This part carries syringe tube and plunger actuator along a rail toward a patient's eye. Measure from the front rail block's centre, rearward, and from the needle's line. Two blocks, at 0 and 30 mm, have their tops 16 mm below the line and M3 threads 10 x 15 apart. The tube, 8 mm in diameter, lies on the line. At 44 mm sit a 20 mm square actuator on the line (pilot 15, M2 threads 16 mm square) and a load cell with an M3 stud, 18 mm beside the line and 2 above. A circuit board needs two M3 threads at 15 mm, 7.5 to each side and 9 above the line. The drive pushes with 18 N through the cell and the actuator with 30; the needle's tip, 223 mm ahead, may see 5 N sideways. Thirty a year.

Tube, actuator and rail must stay in line, so everything sits on one piece, milled from a block of 6061. A side force of 5 N at the tip acts 253 mm before the rear block and loads the front one with 5 x 253 / 30 = 42 N. The drive's 18 N, 18 mm beside the line, can add 18 x 18 / 30 = 11 N. Small blocks bear these 53 N easily.

The base is 24 mm wide and 5.5 thick, with countersunk screws into both blocks. Between their heads there is room for a boss 12 mm long. It is reamed to 8.05 mm for the tube, and an M4 screw from above fixes it. But with the screw alone, 0.05 mm of play over 12 mm would let the tube swing sideways by 0.05 x 238 / 12 = 1 mm at the needle's tip, and only friction would resist. So the tube is also bonded into the boss with retaining compound, while a fixture holds the tip on the line. Tube and carriage are then replaced together. The boss ends 9 mm above the line, where it also carries the board. The countersinks in the base, 6.8 mm wide, leave 1.1 mm to its sides. A base 22 mm wide would leave only 0.1, where the edge would tear.

At the rear a 4 mm wall takes the actuator, with a 15.1 mm hole for its pilot. The wall reaches out to one side for the load cell, so that the drive's thrust enters there and nowhere else.

The part in FreeCAD (millimetres):

```python
"""Needle carriage."""

import FreeCAD as App
import Part
from FreeCAD import Vector

PITCH = {2: 0.4, 2.5: 0.45, 3: 0.5, 4: 0.7, 5: 0.8, 6: 1, 8: 1.25}
CLEARANCE = {2: 2.4, 3: 3.4, 4: 4.5, 5: 5.5, 6: 6.6}
RAIL_9_TOP, RAIL_9_HOLES = 10, (10, 15)  # size 9
FRAME_Z = (-33, -26)
SLED_Y = 11
SLED_BASE_Y = 12  # leaves 1.1 beside the countersinks
SLED_T = 5.5
SLED_END = 9
SLED_BLOCKS = (415, 445)
LANCE_BOSS, LANCE_BOSS_R, LANCE_BOSS_TOP, PUSHER_WALL = (424, 436), 5, 9, (455, 459)
SLED_BOARD_SCREWS = 7.5
CELL_AT = (18, 2)
CELL_D = 12
PUSHER_HOLES = 16
PUSHER_PILOT = 15
LANCE_D = 8

DOWN = Vector(0, 0, -1)
LEFT = Vector(-1, 0, 0)
ALONG = Vector(1, 0, 0)


def block(xs, ys, zs, corner=0):
    """A block between two planes on each axis, with its upright edges rounded."""
    solid = Part.makeBox(xs[1] - xs[0], ys[1] - ys[0], zs[1] - zs[0], Vector(xs[0], ys[0], zs[0]))
    if corner:
        upright = [e for e in solid.Edges if abs(e.Vertexes[0].Z - e.Vertexes[1].Z) > 0.01]
        solid = solid.makeFillet(corner, upright)
    return solid


def hole(d, depth, at, way=DOWN):
    """Every hole enters at a point and runs along way."""
    return Part.makeCylinder(d / 2, depth, at, way)


def tapped(m, depth, at):
    """A blind thread; its core hole runs three pitches further."""
    core, end = m - PITCH[m], depth + 3 * PITCH[m]
    thread = hole(m, depth, at)
    drill = hole(core, end - depth, at + Vector(0, 0, -depth))
    tip = Part.makeCone(core / 2, 0, 0.3 * core, at + Vector(0, 0, -end), DOWN)
    return thread.multiFuse([drill, tip])


def countersunk(m, depth, at):
    """For ISO 10642."""
    mouth = 2.24 * m + 0.1
    sink = (mouth - CLEARANCE[m]) / 2
    head = Part.makeCone(mouth / 2, CLEARANCE[m] / 2, sink, at, DOWN)
    return head.fuse(hole(CLEARANCE[m], depth - sink, at + Vector(0, 0, -sink)))


def both(size):
    return -size, size


def around(middle, size):
    return middle - size / 2, middle + size / 2


def corners(size, at=(0, 0)):
    return [(x, y) for x in around(at[0], size[0]) for y in around(at[1], size[1])]


SLED_Z = FRAME_Z[1] + RAIL_9_TOP
SLED_TOP = SLED_Z + SLED_T
LANCE_SCREW = sum(LANCE_BOSS) / 2


def make_needle_carriage():
    """x runs rearward from the eye's centre, so the front block's centre is at x = 415; the needle's line is y = z = 0, and z points up.
    Two blocks take every side load of the tube (LANCE). The drive pushes through the load cell alone. PUSHER is the actuator."""
    wall = PUSHER_WALL[1] - PUSHER_WALL[0]
    base = block((SLED_BLOCKS[0] - SLED_END, PUSHER_WALL[1]), both(SLED_BASE_Y), (SLED_Z, SLED_TOP))
    carriage = base.multiFuse([
        block(LANCE_BOSS, both(SLED_Y), (SLED_TOP, LANCE_BOSS_TOP), LANCE_BOSS_R),
        block(PUSHER_WALL, both(SLED_Y), (SLED_TOP, SLED_Y)),
        block(PUSHER_WALL, (SLED_Y, CELL_AT[0] + CELL_D / 2), (CELL_AT[1] - CELL_D / 2, SLED_Y)),
    ]).removeSplitter()

    holes = []
    for middle in SLED_BLOCKS:
        for x, y in corners(RAIL_9_HOLES, (middle, 0)):
            holes.append(countersunk(3, SLED_T, Vector(x, y, SLED_TOP)))

    # the tube is bonded in with retaining compound, its tip held on the line
    holes.append(hole(LANCE_D + 0.05, LANCE_BOSS[1] - LANCE_BOSS[0], Vector(LANCE_BOSS[0], 0, 0), ALONG))
    holes.append(hole(4, LANCE_BOSS_TOP - LANCE_D / 4, Vector(LANCE_SCREW, 0, LANCE_BOSS_TOP)))
    for y in both(SLED_BOARD_SCREWS):
        holes.append(tapped(3, 7, Vector(LANCE_SCREW, y, LANCE_BOSS_TOP)))

    holes.append(hole(PUSHER_PILOT + 0.1, wall, Vector(PUSHER_WALL[1], 0, 0), LEFT))
    for y, z in corners((PUSHER_HOLES, PUSHER_HOLES)):
        holes.append(hole(CLEARANCE[2], wall, Vector(PUSHER_WALL[1], y, z), LEFT))
    holes.append(hole(CLEARANCE[3], wall, Vector(PUSHER_WALL[1], *CELL_AT), LEFT))

    for tool in holes:
        carriage = carriage.cut(tool)
    return carriage


result = make_needle_carriage()
Part.show(result)
```
